- Locks a bearing's inner ring to a plain, unmachined 25 mm shaft (h6 to h9) that turns one way, and frees it again for service.
- Datum: shaft axis; z = 10 is the inner ring's end face, flat out to radius 16.25.
- From that face a hardened cam stands out to z = 13.9. Its centre is 0.8 mm off the axis. It widens outward at 6°, from radius 14.84 at the root to 15.17 before its rounded end.
- The fitter has hex keys, a hammer and a drift; locking should take no more than a third of a turn.
- Pushes of 720 N along the shaft; up to 3,000 rpm; dust and splashes.
- 50,000 a year.

The cam invites a wedge: a recess with the same 0.8 mm offset lets the shaft through when the two line up, and grips it when turned. The recess is 0.9 mm larger in radius than the cam, so the collar closes after about 75° on an h6 shaft. Its wall is undercut by 6° like the cam, which pulls the collar against the ring. At 4.2 mm deep it clears the cam's end by 0.3 mm.

I turn the collar from hollow 11SMnPb30 bar, bore the recess off centre, and zinc plate it. It stays soft, which keeps drilling and tapping cheap.

The 37.5 mm diameter leaves 1.8 mm beside the recess and 6.2 mm of wall for an M6 set screw. The screw sits midway between the recess floor and the end face. A blind 5 mm hole takes the drift. The collar's hold against 720 N must be tested.

The model, in CadQuery:

```python
"""Collar."""

from math import radians, tan
import cadquery as cq

CAM_ROOT, CAM_END, CAM_R = 10, 13.9, 15.25
CAM_TAPER = 6
CORNER_R = 0.4
ECCENTRIC, CAM_PLAY = 0.8, 0.9  # on its shaft the collar locks and frees in about a quarter turn
CAM_ROOT_R = CAM_R - (CAM_END - CAM_ROOT) * tan(radians(CAM_TAPER))
COLLAR_R, COLLAR_W, COLLAR_BORE, COLLAR_CHAMFER = 18.75, 13.5, 25.1, 0.7
RECESS_DEPTH, RECESS_CHAMFER = 4.2, 0.4
SCREW_D = 6
SCREW_Z = 18.8
SCREW_SINK = 6.8
DRIFT_D, DRIFT_DEPTH, DRIFT_ANGLE, DRILL_POINT = 5, 3, 135, 118  # blind hole for the drift

mouth_r = CAM_ROOT_R + CAM_PLAY
collar = (
    cq.Workplane("XY", origin=(0, 0, CAM_ROOT))
    .circle(COLLAR_R)
    .extrude(COLLAR_W)
    .faces(">Z")
    .edges()
    .chamfer(COLLAR_CHAMFER)
)

# undercut recess for the cam
recess = cq.Solid.makeCone(
    mouth_r,
    mouth_r + RECESS_DEPTH * tan(radians(CAM_TAPER)),
    RECESS_DEPTH,
    pnt=cq.Vector(-ECCENTRIC, 0, CAM_ROOT),
)
collar = (
    collar.cut(cq.Workplane(obj=recess))
    .edges(cq.selectors.NearestToPointSelector((-ECCENTRIC, 0, CAM_ROOT + RECESS_DEPTH)))
    .fillet(CORNER_R)
    .faces("<Z")
    .edges()
    .chamfer(RECESS_CHAMFER)
)

bore = cq.Workplane("XY").circle(COLLAR_BORE / 2).extrude(CAM_ROOT + 2 * COLLAR_W)
collar = (
    collar.cut(bore)
    .edges("%CIRCLE")
    .filter(lambda e: abs(e.radius() - COLLAR_BORE / 2) < 1e-3)
    .chamfer(RECESS_CHAMFER)
)

collar = (
    collar.copyWorkplane(cq.Workplane("YZ", origin=(COLLAR_R, 0, SCREW_Z)))
    .pushPoints([(0, 0)])
    .cskHole(SCREW_D, SCREW_SINK, 90, depth=COLLAR_R / 2)
)

drift_floor = COLLAR_R - DRIFT_DEPTH
drift = (
    cq.Workplane("XY", origin=(0, 0, SCREW_Z))
    .polyline([
        (drift_floor - DRIFT_D / 2 / tan(radians(DRILL_POINT / 2)), 0),
        (drift_floor, DRIFT_D / 2),
        (COLLAR_R, DRIFT_D / 2),
        (COLLAR_R, 0),
    ])
    .close()
    .revolve(360, (0, 0, 0), (1, 0, 0))
    .rotate((0, 0, 0), (0, 0, 1), DRIFT_ANGLE)
)

result = collar.cut(drift)
```
